Four of these carry the two roller shafts of a wax mill, so 2,400 a year. One design must serve above and below, with the upper block inverted. Datum: the bore axis at mid-length.

- **Slot:** 60 mm wide, floor corners R9, with a groove 10.05 mm wide and 7 mm deep in each flank at mid-length. The block slides, takes end thrust there, and rocks by 0.3°.
- **Stops:** the lower block stands on a floor 36.6 mm below its axis. The upper one meets a cap 36.6 mm above its axis. The two blocks must meet when the axes are 85.35 mm apart.
- **Bushes:** two porous bronze ones, 32 mm outside, 20 mm long including a 39 × 3.5 mm flange, one from each side. Outer flange faces are 43 mm apart. They need an oil reserve.
- **Springs:** two between the blocks, 13 mm outside, 43.4 mm long when the axes are 85.4 mm apart.
- **Screw:** M8, pressing centrally on the upper block with 1 kN.

Cast iron, milled from bar and zinc plated, slides well in an iron slot and holds pressed bushes. The body is 59.92 mm wide and 36 mm long, which puts the flange faces 43 mm apart.

Horns on both sides of the bore do the stopping. They reach 42.675 mm toward the other block, half of 85.35, and 36.6 mm the other way. Their contact pads are only 8 mm long and 1 mm proud. Full-length pads would catch at the corners when the block rocks.

Between the horns lie two bays. One holds the springs in 14 mm pockets, whose floors are 21 mm from the axis: (85.4 − 43.4) / 2. The other gives the screw a flat face 31 mm from the axis.

Reamed holes in the sides take 10 mm dowels, which ride in the grooves as pivots and thrust stops. Two 4 mm cross holes, one to the back of each bush, serve as oil wells. The outer corners have R10 to clear the slot's R9.

The model, in OpenSCAD:

```openscad
// Bearing block. The bore lies along Z; the springs' bay opens toward +Y and the gap screw's toward -Y, each between two horns.

$fn = 96;

ROLLER_D = 86;
FACET_DEPTH = 0.8;
// the thinnest wax between the dies, and the upper roller's way down and up from there
CELL_FLOOR = 0.2;
CLOSE = 0.05;
LIFT = 2;
LOWER_Z = 85;
UPPER_Z = LOWER_Z + ROLLER_D - FACET_DEPTH + CELL_FLOOR;
TOP_Z = 209;
SLOT_W = 60;
BLOCK_W = SLOT_W - 0.08;
BLOCK_L = 36;
BLOCK_R = 10;
LEAD_IN = 2;
BLOCK_IN = (UPPER_Z - LOWER_Z - CLOSE) / 2; // from the bore to the horns' pads: the blocks meet before the dies do
HORN_PAD_L = 8; // short, so that a block can still rock
HORN_PAD_H = 1;
BLOCK_OUT = TOP_Z - UPPER_Z - LIFT; // from the bore to the other pads: the caps end the lift with the gears still in mesh
// floors of the two bays, from the bore
SPRING_FACE = 27;
SPRING_BAY_W = 46;
SCREW_FACE = 31;
SCREW_BAY_W = 32;
BAY_R = 8.5;
DOWEL_HOLE_D = 9.98;
// a well on the back of each porous bush
OIL_HOLE_D = 4;
OIL_HOLE_Z = 9;
BUSH_D = 32;
SPRING_X = 12;
POCKET_D = 14;
POCKET_DEPTH = 6;
EDGE = 0.5;
eps = 0.01;

module outline() {
    hull() {
        for (x = [-1, 1])
            translate([x * (BLOCK_W / 2 - BLOCK_R), BLOCK_R - BLOCK_OUT])
                circle(r = BLOCK_R);
        translate([-BLOCK_W / 2, 0])
            square([BLOCK_W, BLOCK_IN - LEAD_IN]);
        translate([LEAD_IN - BLOCK_W / 2, 0])
            square([BLOCK_W - 2 * LEAD_IN, BLOCK_IN]);
    }
}

module bay(y, width) {
    translate([-width / 2, y])
        offset(r = BAY_R)
            offset(delta = -BAY_R)
                square([width, BLOCK_W]);
}

module block() {
    linear_extrude(BLOCK_L, center = true)
        difference() {
            outline();
            bay(SPRING_FACE, SPRING_BAY_W);
            bay(-SCREW_FACE - BLOCK_W, SCREW_BAY_W);
        }
}

module pad_gaps() {
    for (y = [BLOCK_IN, -BLOCK_OUT], z = [-1, 1])
        translate([0, y, z * (BLOCK_L + HORN_PAD_L) / 2])
            cube([2 * BLOCK_W, 2 * HORN_PAD_H, BLOCK_L], center = true);
}

module bore() {
    cylinder(d = BUSH_D, h = 2 * BLOCK_L, center = true);
    for (end = [0, 1])
        mirror([0, 0, end])
            translate([0, 0, BLOCK_L / 2 - EDGE - eps])
                cylinder(r1 = BUSH_D / 2 - eps, r2 = BUSH_D / 2 + EDGE + eps, h = EDGE + 2 * eps);
}

module dowel_hole() {
    rotate([0, 90, 0])
        cylinder(d = DOWEL_HOLE_D, h = 2 * BLOCK_W, center = true);
}

module oil_holes() {
    for (z = [-OIL_HOLE_Z, OIL_HOLE_Z])
        translate([0, 0, z])
            rotate([90, 0, 0])
                cylinder(d = OIL_HOLE_D, h = 2 * (BLOCK_IN + BLOCK_OUT), center = true);
}

// the pockets also cut into the rounded corners of the springs' bay
module pockets() {
    for (x = [-SPRING_X, SPRING_X])
        translate([x, SPRING_FACE - POCKET_DEPTH, 0])
            rotate([-90, 0, 0])
                cylinder(d = POCKET_D, h = BLOCK_IN);
}

difference() {
    block();
    pad_gaps();
    bore();
    dowel_hole();
    oil_holes();
    pockets();
}
```
